- Joins a horizontal shelf, which carries a robot's arm, to the upright saddle that lifts it. One stands at each side, 158 mm apart, and both should be the same piece.
- Datum: the square corner between saddle face and shelf top, on the piece's centre plane.
- Saddle: M5 threads 32 and 82 mm up, and a 4 mm dowel 57 mm up.
- Shelf: M6 screws come up through it 14 and 37 mm forward, with a 4 mm dowel at 25.5 mm. Both dowels stand 5 mm proud.
- A cover lies against the outer side, 7 mm from the centre plane, with an M3 screw 8 mm forward and 94 mm up.
- Under the cover there is room for 50 mm forward at the shelf and 17 mm at a height of 100.
- Worst load for each: 110 N m, bending the shelf down, when the lift's brake grabs.
- 240 a year, indoors.

Two faces at exactly 90° carry everything, so I mill the piece from 6061 and anodise it.

It is a blunt triangle, 46 mm long at the shelf and 100 mm high, narrowing to 15 mm at the top to stay under the cover. The thickness is 14 mm, 7 to each side of the centre plane, so one piece fits left and right. The M3 hole goes right through for the same reason.

The M5 heads sit in pockets 11 mm from the saddle's face. Pivoting on the lower edge, 110 N m pulls the upper screw with 110 × 0.082 / (0.032² + 0.082²) = 1.2 kN, far below an M5's preload. The M6 threads are 14 mm deep in the foot.

The dowel holes are a sliding fit, so the dowels set the position and the screws only clamp.

The model, in CadQuery:

```python
"""Gusset. x looks forward and z up; the corner between saddle face and shelf top lies at x = 99, z = 34, and the centre plane at y = 0."""

import cadquery as cq

PITCH = {2: 0.4, 3: 0.5, 4: 0.7, 5: 0.8, 6: 1, 8: 1.25}
CORE = {2: 1.6, 3: 2.5, 4: 3.3, 5: 4.2, 6: 5, 8: 6.8}
CLEAR = {2: 2.4, 3: 3.4, 4: 4.5, 5: 5.5, 6: 6.6, 8: 9}
SINK = {3: 6.5, 4: 8, 5: 9.5, 6: 11, 8: 15}
DOWEL_D, DOWEL_L, DOWEL_SEAT, DOWEL_SLIP = 4, 12, 7, 0.01  # locating dowels: pressed so deep into one piece, and a sliding fit in the other
CHEEK_X = 99
GUSSET_T = 14
GUSSET_BOLT_ZS = (66, 116)
GUSSET_FOOT_XS = (113, 136)
GUSSET_SEAT = 110
GUSSET_SIDE = [(CHEEK_X, 34), (145, 34), (145, 46), (114, 134), (CHEEK_X, 134)]
GUSSET_DOWEL_X, GUSSET_DOWEL_Z = sum(GUSSET_FOOT_XS) / 2, sum(GUSSET_BOLT_ZS) / 2
HOOD_BOLT_X = 107
HOOD_BOLT_ZS = (20, 128)
DECK_Z = 34


def tapped(body, points, d, depth):
    """A blind thread; its core hole runs two pitches further."""
    return (
        body.pushPoints(points)
        .circle(CORE[d] / 2)
        .cutBlind(depth + 2 * PITCH[d])
        .pushPoints(points)
        .circle(d / 2)
        .cutBlind(depth)
    )


def counterbored(body, points, d, above):
    """A clearance hole under each screw's seat, and room for its head over it."""
    return body.pushPoints(points).cboreHole(CLEAR[d], SINK[d], above)


def dowel_holes(body, points, depth=DOWEL_L - DOWEL_SEAT + 1):
    return body.pushPoints(points).circle((DOWEL_D + DOWEL_SLIP) / 2).cutBlind(depth)


gusset = cq.Workplane("XZ").polyline(GUSSET_SIDE).close().extrude(GUSSET_T / 2, both=True)
for (x, z), r in zip(GUSSET_SIDE, [0, 0, 4, 2, 0]):
    if r:
        gusset = gusset.edges(cq.selectors.NearestToPointSelector((x, 0, z))).fillet(r)

gusset = gusset.copyWorkplane(cq.Workplane("YZ", origin=(GUSSET_SEAT + 40, 0, 0)))
gusset = counterbored(gusset, [(0, z) for z in GUSSET_BOLT_ZS], 5, 40)

gusset = gusset.copyWorkplane(cq.Workplane("XY", origin=(0, 0, DECK_Z)))
gusset = tapped(gusset, [(x, 0) for x in GUSSET_FOOT_XS], 6, 14)
gusset = dowel_holes(gusset, [(GUSSET_DOWEL_X, 0)])

gusset = gusset.copyWorkplane(cq.Workplane("YZ", origin=(CHEEK_X, 0, 0)))
gusset = dowel_holes(gusset, [(0, GUSSET_DOWEL_Z)])

gusset = (
    gusset.copyWorkplane(cq.Workplane("XZ", origin=(0, -GUSSET_T / 2, 0)))
    .pushPoints([(HOOD_BOLT_X, HOOD_BOLT_ZS[1])])
    .hole(3)
)

result = gusset
```
